An artificial foot has a U-shaped ankle spring with two arms, 36 mm wide and 15.5 apart. At a hard push-off the arms close, and something between them has to take over about 1.6 kN, softly and then more stiffly. While the wearer stands, it must touch only the upper arm, with 1 to 2 mm free below.

Measured forward from the pylon's axis, the upper arm ends at 56 mm, and a 30 mm washer centred on the axis must stay clear. Two M5 screws come down through the upper arm at 45.5 mm, 14.5 apart, and stand 7 mm out of its underside; they must keep the piece from walking out if its cement fails. Salt water, sand and about one cycle a second are normal. We build 50 feet a year.

Rubber suits the job, since it stiffens as it is squeezed and doesn't corrode. I choose chloroprene of 80 Shore A, cut from sheet, ground to thickness and drilled; so simple a block needs no mould.

It is 14 mm thick, which leaves 1.5 mm free in the 15.5 mm gap. Sheet is commonly sold 12 or 15 mm thick, and can stray by more than the 0.5 mm either way that the free gap allows, so the block is ground down to 14 mm from thicker sheet. It takes the arms' full width of 36 mm and is 37 long, from 18 to 55 mm ahead of the axis, so it clears the washer by 3 mm. Over that area 1.6 kN is 1.2 MPa. I expect a squeeze of about 8%, or 1.1 mm, which a test should confirm.

Two 5.5 mm holes go right through and slip over the M5 screws. The screws end halfway down, so the rubber can be squeezed well beyond a normal step before their tips come near the lower arm. The corners are rounded by 4 mm.

The part in FreeCAD (millimetres):

```python
"""Overload stop. The origin is the middle of its free underside, 36.5 mm ahead of the pylon's axis; -y points forward, and +z up to the upper arm."""

import FreeCAD as App
import Part
from FreeCAD import Vector

KEEL_TOP, KEEL_W = 57, 36
UPPER_ARM_T = 13
LOWER_ARM_T = 16.5
PAD_Z = 12
ARM_Z, GAP_Z = KEEL_TOP - UPPER_ARM_T, PAD_Z + LOWER_ARM_T
STOP_GAP, STOP_W, STOP_L, STOP_Y = 1.5, KEEL_W, 37, -36.5  # 80 Shore A; a step squeezes it 8% on the whole, with 1.2 MPa
STOP_T = ARM_Z - GAP_Z - STOP_GAP
PEG_PITCH = 14.5
PEG_Y = -45.5
PEG_HOLE = 5.5


def pad(wide, long, thick):
    piece = Part.makeBox(wide, long, thick, Vector(-wide / 2, -long / 2, 0))
    corners = [e for e in piece.Edges if e.BoundBox.ZLength > thick / 2]
    return piece.makeFillet(4, corners)


block = pad(STOP_W, STOP_L, STOP_T)
holes = [
    Part.makeCylinder(PEG_HOLE / 2, STOP_T + 2, Vector(x, PEG_Y - STOP_Y, -1))
    for x in (-PEG_PITCH / 2, PEG_PITCH / 2)
]
stop = block.cut(holes)

result = stop
Part.show(result)
```
